Background: a finger of a robotic hand swings sideways on a pivot. This toothed piece, fixed to the finger's leg, takes the drive from a worm. Datum: pivot axis = z, worm on the +x side with the finger straight.

Requirements:
- Worm: single start, module 0.5, 5.8 mm pitch diameter, 6.8 mm outside, 9.9 mm from the pivot; ratio 28:1.
- Travel: anticlockwise from about 0 to 20.4°.
- Pressed on a 5 mm spigot; fills the 4 mm between the spigot's shoulder and the leg.
- A 2 mm dowel from the leg enters at (0, 4.6).
- A fixed pin on the -y side must stop it both ways: 2.5 mm pin at 5.8 mm radius for 14.8° of travel, or 2 mm pin at 5.5 mm for 20.8°. One part serves both.
- Turns in a round room of 15.3 mm.
- Torque 2 N m peak; greased, indoors.
- 6,000 a year.

At 2 N m the teeth carry 2/0.007 = 286 N on a 7 mm pitch radius, sliding against a steel worm. That calls for a hard surface on a tough core: 16MnCr5, turned, its teeth milled, then case-hardened. The gaps are throated to the worm's curve, which spreads the contact across the 4 mm width.

Only the working arc is toothed. Worm and sector overlap for 30° each side of their centre line; with 21° of travel that makes 81°, and seven gaps of 12.9° cover 90°.

The stop is a notch 4 mm wide with its floor 4.2 mm from the axis. The width gives both travels: asin(0.75/5.8) = 7.4° each way with the thick pin, asin(1/5.5) = 10.5°, taken as 10.4°, with the thin one. It leaves 1.7 mm of steel beside the bore.

The bore is 4.98 mm for a 0.02 mm press. The dowel takes the torque if the press slips: 2,000/4.6 = 435 N. The side away from the worm is cut flat at 3.6 mm.

CAD program (CadQuery, mm):

```python
"""Spread sector."""

import math
import cadquery as cq

TIGHT = 0.02
PIN = 2  # hardened dowels, m6
LEAD_IN = 0.3  # the chamfer at the mouth of a reamed hole
MODULE, FLANK = 0.5, math.tan(math.radians(20))
SECTOR_TEETH = 28
BACKLASH = 0.05
WORM_D = 5.8
LEAD = math.pi * MODULE
SECTOR_W = 4
SECTOR_FLAT = 3.6
PIVOT_SPIGOT = 5
PIVOT_DOWEL = 4.6
NOTCH_W = 4
NOTCH_FLOOR = 4.2
FAR = 60  # past the edge of any small piece
SPREAD_GEAR = range(-4, 3)


def polar(radius, angle):
    return radius * math.cos(math.radians(angle)), radius * math.sin(math.radians(angle))


def tooth_gap():
    """The room that the worm's thread, with its backlash and tip clearance, sweeps as it rolls through a wheel about z."""
    r, crest = MODULE * SECTOR_TEETH / 2, WORM_D / 2 + 1.16 * MODULE
    centres, top = r + WORM_D / 2, r + MODULE + 0.05

    def flank(radius, z, root, side):
        reach, angles = math.acos(root / radius), []
        for turn in (reach * k / 40 for k in range(-40, 41)):
            x, y = centres - radius * math.cos(turn), radius * math.sin(turn)
            half = (LEAD / 2 + BACKLASH) / 2 + (WORM_D / 2 - math.hypot(x, z)) * FLANK
            angles.append(side * (turn - (y - MODULE / 2 * math.atan2(z, x)) / r) + half / r)
        return cq.Vector(*polar(radius, side * math.degrees(max(angles))), z)

    sections, steps = [], [0, 0.25, 0.5, 0.75, 1]
    for z in ((SECTOR_W + 0.1) * k / 6 for k in range(-3, 4)):
        root = centres - math.sqrt(crest**2 - z**2)
        low, high = ([flank(root + (top - root) * step**1.5, z, root, side) for step in steps] for side in (-1, 1))
        sections.append(
            cq.Wire.assembleEdges(
                [
                    cq.Edge.makeSpline(low[::-1], parameters=steps),
                    cq.Edge.makeLine(low[0], high[0]),
                    cq.Edge.makeSpline(high, parameters=steps),
                    cq.Edge.makeLine(high[-1], low[-1]),
                ]
            )
        )
    return cq.Solid.makeLoft(sections)


def toothed():
    gap = tooth_gap()
    rim = (
        cq.Workplane("XY")
        .cylinder(SECTOR_W, MODULE * (SECTOR_TEETH / 2 + 1))
        .rotate((0, 0, 0), (0, 0, 1), 130)
    )
    gaps = [gap.rotate(cq.Vector(0, 0, 0), cq.Vector(0, 0, 1), 360 * k / SECTOR_TEETH) for k in SPREAD_GEAR]
    return cq.Workplane(obj=rim.val().cut(*gaps))


bore = PIVOT_SPIGOT - TIGHT
flat = cq.Workplane("XY").box(FAR, 2 * FAR, FAR).translate((-SECTOR_FLAT - FAR / 2, 0, 0))
notch = cq.Workplane("XY").box(NOTCH_W, FAR, FAR).translate((0, -NOTCH_FLOOR - FAR / 2, 0))

sector = (
    toothed()
    .cut(flat)
    .cut(notch)
    .faces(">Z")
    .workplane(origin=(0, 0, 0))
    .cskHole(bore, bore + 2 * LEAD_IN, 90)
    .faces(">Z")
    .workplane(origin=(0, 0, 0))
    .pushPoints([(0, PIVOT_DOWEL)])
    .cskHole(PIN, PIN + 2 * LEAD_IN, 90)
)

result = sector
```
